Each wheel of a small robot hangs on a shaft that turns in two greased plastic seats of 4.2 mm bore. From the shaft's inner end, the seats lie at 1.15 to 2.85 mm and 16.65 to 18.35 mm. Between them a loose gear of 4.1 mm bore slides on from the outer end, after a nylon disc that must turn with the shaft; the disc begins at 3.3 mm and has a 5.55 mm square socket, 1.2 mm deep. An E-clip DIN 6799 for a 3.2 mm groove ends at 16.5 mm and backs a spring. Outside, a plastic hub pushes on up to 27.3 mm, takes the torque there and snaps in just beyond the outer seat. The wheel loads the shaft with 33 N sideways at 41.8 mm, and torque reaches 0.2 N m. Indoor use, 40,000 a year.

Bending decides the section. Just beyond the outer seat the snap groove leaves 3.2 mm, and 33 N × 23.2 mm over a section modulus of 3.2 mm³ gives 240 MPa. Hardened boron bolt steel has several times that, so a 4 mm shaft will do.

At 40,000 a year I head it from wire instead of turning it. The blow raises a 7.5 mm flange and forms the tapered point. The flats and grooves follow, and the flange is trimmed to a 5.5 mm square, 1.2 mm thick, that drives the disc.

A 5.2 mm collar behind the flange takes thrust on the inner seat with 0.15 mm of play; the clip does the same at the outer one. The clip's groove is 0.65 mm wide. The snap groove, 1.9 mm wide, begins at 18.6 mm, clear of the seat. From 27.3 mm to the end at 38.1 mm, two flats 3 mm apart carry the hub's torque, and their shoulders stop it.

The part in CadQuery (millimetres):

```python
"""Output shaft."""

import cadquery as cq

GEAR_X, GEAR_LENGTH, GEAR_NOSE = 20.2, 13.5, 0.3
SHAFT_D, SHAFT_X, SHAFT_LENGTH, THRUST_D = 4, 17.2, 38.1, 5.2
FLATS = 3
GROOVE_D = 3.2
GROOVE_X = 35.8
GROOVE_WIDTH = 1.9
FLANGE = 5.5
FLANGE_BLANK = 7.5
FLANGE_THICK = 1.2
CLIP_GROOVE = 3.2
CLIP_THICK = 0.6
CLIP_X = GEAR_X + GEAR_LENGTH - CLIP_THICK
HUB_X = 44.5

FLANGE_SPAN = (GEAR_X + GEAR_NOSE - SHAFT_X, GEAR_X + GEAR_NOSE + FLANGE_THICK - SHAFT_X)
SHAFT_GROOVES = [(CLIP_GROOVE, CLIP_X - 0.05 - SHAFT_X, CLIP_X + CLIP_THICK - SHAFT_X), (GROOVE_D, GROOVE_X - SHAFT_X, GROOVE_X + GROOVE_WIDTH - SHAFT_X)]


def shaft_profile():
    """(radius, z) of the output shaft as headed, before the flats, the square and the grooves."""
    r, thrust, flange, (back, face), end = SHAFT_D / 2, GEAR_X - SHAFT_X, FLANGE_BLANK / 2, FLANGE_SPAN, SHAFT_LENGTH
    return [(0, 0), (r - 0.3, 0), (r, 0.3), (r, thrust), (THRUST_D / 2, thrust), (THRUST_D / 2, back), (flange, back), (flange, face), (r, face),
            (r, end - 1.2), (FLATS / 2 - 0.3, end), (0, end)]


shaft = cq.Workplane("XZ").polyline(shaft_profile()).close().revolve(360, (0, 0), (0, 1))
for d, start, end in SHAFT_GROOVES:
    shaft = shaft.cut(cq.Workplane("XY", origin=(0, 0, start)).circle(SHAFT_D).circle(d / 2).extrude(end - start))

# the square that drives the clutch disc
shaft = shaft.cut(
    cq.Workplane("XY", origin=(0, 0, FLANGE_SPAN[0]))
    .circle(FLANGE_BLANK)
    .rect(FLANGE, FLANGE)
    .extrude(FLANGE_THICK)
)

# the hub stops on the flats' shoulders
flat_x = (FLATS / 2 + SHAFT_D) / 2
shaft = shaft.cut(
    cq.Workplane("XY", origin=(0, 0, HUB_X - SHAFT_X))
    .pushPoints([(flat_x, 0), (-flat_x, 0)])
    .rect(SHAFT_D - FLATS / 2, 2 * SHAFT_D)
    .extrude(SHAFT_LENGTH - (HUB_X - SHAFT_X))
)

result = shaft
```
